An electric gripper has to hang under a robot's tool flange, and the two bolt patterns don't match. The flange is to ISO 9409-1-25-4-M4: 31.5 mm across, four M4 threads on a 25 mm circle at 45°, and a 16 mm recess with 2.5 mm free above some screw heads. A 4 mm dowel stands 4 mm out of it, 12.5 mm from the axis toward the fingers.

The gripper's flat top is 58 mm wide and reaches 45 mm behind the axis and 60 mm in front. It has M3 threads at ±31 mm lengthwise and ±12 mm across, and a hole and a slot for 3 mm dowels at ±31 mm on the centreline. It weighs 0.3 kg and carries 0.5 kg at 122 mm from the axis. The wrist can twist with 3.3 N m. Make 20 a year, and let the gripper be exchanged without losing its taught position.

A plate between the two patterns is enough, because the gripper's screws at 31 mm lie well outside the 31.5 mm flange and can be driven from above. It is 74 × 38 × 6 mm, milled from 6061 and anodised black.

The M4 screws go up from the gripper's side with sunk heads, so the gripper still lies flat. A countersink takes about 2.5 mm and leaves 3.5 mm of plate under the head.

A spigot of 15.96 mm centres the plate in the flange's recess. It is 2.3 mm high, which stays 0.2 mm clear of the screw heads inside. The flange's dowel enters a radial slot, 4.02 mm wide, so it sets only the angle and doesn't fight the spigot. At 3.3 N m it carries 3.3 / 0.0125 = 264 N, or 264 / (4 × 4) = 17 MPa on the slot. Two 3 mm dowels pressed into the plate place the gripper again after an exchange.

The part in CadQuery (millimetres):

```python
"""Gripper adapter, as it hangs: z = 0 is the flange's upper face, 10 above the face that the plate bolts to, and +X points to the fingers."""

import cadquery as cq

LEAD_IN = 0.4
SLIP = 0.02
DRIVEN = 0.02
CLEARANCE = {2.9: 3.4, 3: 3.4, 4: 4.5, 5: 5.5, 6: 6.6, 8: 9}

FLANGE_T = 10
ADAPTER_T = 6
GRIPPER_Z = -FLANGE_T - ADAPTER_T
FLANGE_RECESS = (16, 5.5)
FLANGE_CIRCLE = 12.5
ADAPTER_SPIGOT = 2.3
ADAPTER_SCREWS = 4
ADAPTER_DOWEL = 4  # pressed into the flange, it clocks the adapter by a radial slot
GRIPPER_SCREWS = 3
GRIPPER_DOWELS = 3

plate = (
    cq.Workplane("XY", origin=(0, 0, GRIPPER_Z))
    .box(2 * 37, 2 * 19, ADAPTER_T, centered=(True, True, False))
    .edges("|Z")
    .fillet(4)
)

# The holes that screws pass through, with their countersinks
plate = (
    plate.faces("<Z")
    .workplane(origin=(0, 0, 0))
    .polarArray(FLANGE_CIRCLE, 45, 360, 4)
    .cskHole(CLEARANCE[ADAPTER_SCREWS], 2 * 1.12 * ADAPTER_SCREWS, 90)
    .faces(">Z")
    .workplane(origin=(0, 0, 0))
    .rarray(2 * 31, 2 * 12, 2, 2)
    .hole(CLEARANCE[GRIPPER_SCREWS])
)

# The reamed holes that hold dowels, and the slot that the flange's dowel slides into
plate = (
    plate.faces(">Z")
    .workplane(origin=(0, 0, 0))
    .pushPoints([(-31, 0), (31, 0)])
    .hole(GRIPPER_DOWELS - DRIVEN)
    .faces(">Z")
    .workplane(origin=(0, 0, 0))
    .pushPoints([(FLANGE_CIRCLE, 0)])
    .slot2D(1.5 * ADAPTER_DOWEL, ADAPTER_DOWEL + SLIP)
    .cutThruAll()
)

plate = (
    plate.faces(">Z")
    .workplane(origin=(0, 0, 0))
    .circle(FLANGE_RECESS[0] / 2 - SLIP)
    .extrude(ADAPTER_SPIGOT)
    .faces(">Z")
    .edges()
    .chamfer(LEAD_IN)
)

result = plate
```
